- Base of one side's gantry lift: motor, ball screws and guide rods stand on it, and belts run below.
- Datum: motor axis; x outward, y rearward, mm. The other side is mirrored.
- Motor: pilot 73, four M6 on a 69.6 square.
- Screw feet at (20, ±405): four M4 on a 48 circle; 28 free in the middle.
- Rods at (20, ±490): M8 from below.
- It lies on rails 40 wide, centred on x -100 and 60, held by M5 screws, and at the rear on a cross rail 40 wide, centred on y 675. M8 frame brackets at (60, -542), (60, 617), (2, 675).
- A 20 x 40 stud rises at (60, 0), a 40 square post at (60, 675).
- Belt tensioners at (-33, ±205), M8, adjustable 20 along x.
- Belts must be reachable from above; a screwed cover follows.
- Cables are tied to it.
- Room: x -130 to 140, y -580 to 792.
- Each screw thrusts up to 3400 N.
- 240 a year.

Everything in the lift has to keep its place relative to the motor, so one plate locates it all. It is 4 mm S235, laser cut to 218 x 1366 mm, tapped and powder coated black. It is flat, and every hole goes right through, so turned over it serves the other side.

The plate bridges only 120 mm between the rails. The ball screws stand 20 mm from the outer rail's edge, so that rail takes 3400 x 100 / 120 = 2.8 kN of each screw's thrust.

- **Threads:** M6 for the motor and M4 for the feet and cover are cut in the plate, because nuts below would be hard to hold once it lies on its rails.
- **Openings:** four, 92 mm wide and 130 or 140 mm long, give access to belts and pulleys. A 44 mm land between each pair carries the tensioner's slot.
- **Frame:** a 20.4 x 40.4 mm window passes the stud, and a notch clears the rear post by 1 mm.
- **Cables:** small slots take the ties.

The model, in FreeCAD:

```python
"""Deck. Carries one side's motor, screws and rods. Belts, pulleys and lock nuts are reached through its four openings. Its origin is the motor's axis."""

import math
import FreeCAD as App
import Part
from FreeCAD import Vector

Y = Vector(0, 1, 0)
Z = Vector(0, 0, 1)
SIDES = (-1, 1)
CLEARANCE = {3: 3.4, 4: 4.5, 5: 5.5, 6: 6.6, 8: 9}
POST_T = 2
DEPTH = 1640
HALF_D = DEPTH / 2
POST_D = 195
BAY_Y = HALF_D - POST_D + POST_T
GANTRY_CABLE_X = 720
LIFT_TIE_YS, GANTRY_TIE_YS = range(-20, 600, 150), (235, 380)
GRID = 40
FRAME_X, FRAME_FRONT, FRAME_REAR = 810, -765, 510
SIDE_START = FRAME_FRONT + GRID / 2
GUSSET_HOLE = 38
MID_Y = -165  # the motor's place in the machine, midway between the ball screws
DECK_IN, DECK_OUT, DECK_T = 630, 848, 4
DECK_RAIL_X = DECK_IN + GRID / 2
DECK_SCREW_YS = (-690, MID_Y, 430)
HATCH_XS, HATCH_YS, HATCH_LAP, HATCH_END = (684, 776), ((52, 182), (226, 366)), 15, 372  # openings over the belts: x from the machine's middle, y from the motor
NEMA34 = dict(size=86, pitch=69.6, spigot=73, shaft=14, reach=37, length=165, flange=10, screw=6)
TEETH = 20
BELT_PITCH = 5
LIFT_X, SCREW_DY, ROD_GAP = 770, 405, 85
FOOT_PCD = 48
FOOT_BORE = 28
Z_MOTOR_X = 750
Z_BELT_L, Z_BELT_SPAN, TENSIONER_SLOT = 920, math.hypot(LIFT_X - Z_MOTOR_X, SCREW_DY), 20
TENSIONER_ASIDE = math.sqrt((Z_BELT_L - TEETH * BELT_PITCH - Z_BELT_SPAN) ** 2 - Z_BELT_SPAN ** 2) / 2
TIE_BRIDGE = 12
TIE_SLOT = (8, 5)


def corners(w, h):
    """The four corners of a rectangle about the origin."""
    return [Vector(i * w / 2, j * h / 2, 0) for i in SIDES for j in SIDES]


def bolt_circle(d, z, count=4, start=45):
    return [Vector(d / 2 * math.cos(a), d / 2 * math.sin(a), z) for a in (math.radians(start + 360 * k / count) for k in range(count))]


def round_corners(solid, radius):
    """Rounds all upright edges of a plate."""
    return solid.makeFillet(radius, [e for e in solid.Edges if e.BoundBox.ZLength > 0.1])


def slab(xs, ys, zs, radius=0):
    """A rectangle between xs and ys, with round corners, extruded between zs."""
    (x0, x1), (y0, y1), (z0, z1) = sorted(xs), sorted(ys), sorted(zs)
    box = Part.makeBox(x1 - x0, y1 - y0, z1 - z0, Vector(x0, y0, z0))
    return round_corners(box, radius) if radius else box


def drill(points, d, depth):
    """Holes that start at the points. A tapped hole is drawn at its thread's major diameter."""
    return [Part.makeCylinder(d / 2, depth, p, Z) for p in points]


def long_hole(centre, length, d, depth):
    """A slot along x, with its length between the centres of its round ends."""
    x, r = length / 2, d / 2
    a, b, c, e = [centre + Vector(*q) for q in ((-x, -r, 0), (x, -r, 0), (x, r, 0), (-x, r, 0))]
    wire = Part.Wire([
        Part.LineSegment(a, b).toShape(),
        Part.Arc(b, centre + Vector(x + r, 0, 0), c).toShape(),
        Part.LineSegment(c, e).toShape(),
        Part.Arc(e, centre + Vector(-x - r, 0, 0), a).toShape(),
    ])
    return Part.Face(wire).extrude(Z * depth)


def tie_slot(centre, t):
    """A slot for a cable tie, long in y."""
    length, width = TIE_SLOT
    return slab((centre.x - width / 2, centre.x + width / 2), (centre.y - length / 2, centre.y + length / 2), (0, t))


def tie_slots(points, t):
    """Pairs of slots in a sheet. A cable is tied to the bridge between them."""
    aside = (TIE_BRIDGE + TIE_SLOT[1]) / 2
    return [tie_slot(p + Vector(s * aside, 0, 0), t) for p in points for s in SIDES]


DECK_SCREWS = [Vector(DECK_RAIL_X, y, 0) for y in DECK_SCREW_YS] + [Vector(FRAME_X, MID_Y + s * 100, 0) for s in SIDES]
DECK_FEET = {e: Vector(LIFT_X - Z_MOTOR_X, e * SCREW_DY, 0) for e in SIDES}
TENSIONERS = {e: foot * 0.5 + Z.cross(foot) * (e * TENSIONER_ASIDE / foot.Length) for e, foot in DECK_FEET.items()}
HATCH_SCREWS = [Vector(x + s * HATCH_LAP / 2 - Z_MOTOR_X, e * (HATCH_END - HATCH_LAP), 0) for s, x in zip(SIDES, HATCH_XS) for e in SIDES]

near, rear = FRAME_X - GRID / 2, FRAME_REAR - GRID / 2
rim = [(DECK_IN, SIDE_START + 1), (DECK_OUT, SIDE_START + 1), (DECK_OUT, rear - 1), (near - 1, rear - 1), (near - 1, rear + GRID + 1),
       (DECK_OUT, rear + GRID + 1), (DECK_OUT, BAY_Y - 5), (DECK_IN, BAY_Y - 5)]
shift = Vector(-Z_MOTOR_X, -MID_Y, 0)
feet = list(DECK_FEET.values())

points = [shift + Vector(x, y, 0) for x, y in rim]
deck = Part.Face(Part.makePolygon(points + points[:1])).extrude(Z * DECK_T)
deck = round_corners(deck, 3)

cuts = drill([Vector(0, 0, 0)], NEMA34["spigot"] + 0.2, DECK_T)  # NEMA 34 mount
cuts += drill(corners(NEMA34["pitch"], NEMA34["pitch"]), 6, DECK_T)
cuts += drill(feet, FOOT_BORE, DECK_T)
for ys in [(e * y0, e * y1) for y0, y1 in HATCH_YS for e in SIDES]:
    cuts.append(slab([x - Z_MOTOR_X for x in HATCH_XS], ys, (0, DECK_T), 10))
cuts += drill(HATCH_SCREWS, 4, DECK_T)
cuts += drill([foot + q for foot in feet for q in bolt_circle(FOOT_PCD, 0)], 4, DECK_T)
cuts += drill([foot + Y * (s * ROD_GAP) for s, foot in zip(SIDES, feet)], CLEARANCE[8], DECK_T)
cuts += drill([shift + q for q in DECK_SCREWS], CLEARANCE[5], DECK_T)
cuts += drill([shift + Vector(x, y, 0) for x, y in [(FRAME_X, SIDE_START + GUSSET_HOLE), (FRAME_X, rear - GUSSET_HOLE), (near - GUSSET_HOLE, FRAME_REAR)]], CLEARANCE[8], DECK_T)
frame_x = FRAME_X - Z_MOTOR_X
cuts.append(slab((frame_x - 10.2, frame_x + 10.2), (-GRID / 2 - 0.2, GRID / 2 + 0.2), (0, DECK_T), 2))
cuts += [long_hole(q, TENSIONER_SLOT, 8.5, DECK_T) for q in TENSIONERS.values()]
cuts += tie_slots([shift + Vector(GANTRY_CABLE_X, y, 0) for y in GANTRY_TIE_YS], DECK_T)
# the motor's cables are tied to the edge
cuts += [tie_slot(shift + Vector(DECK_OUT - TIE_BRIDGE - TIE_SLOT[1] / 2, y, 0), DECK_T) for y in LIFT_TIE_YS]

result = deck.cut(cuts)
Part.show(result)
```
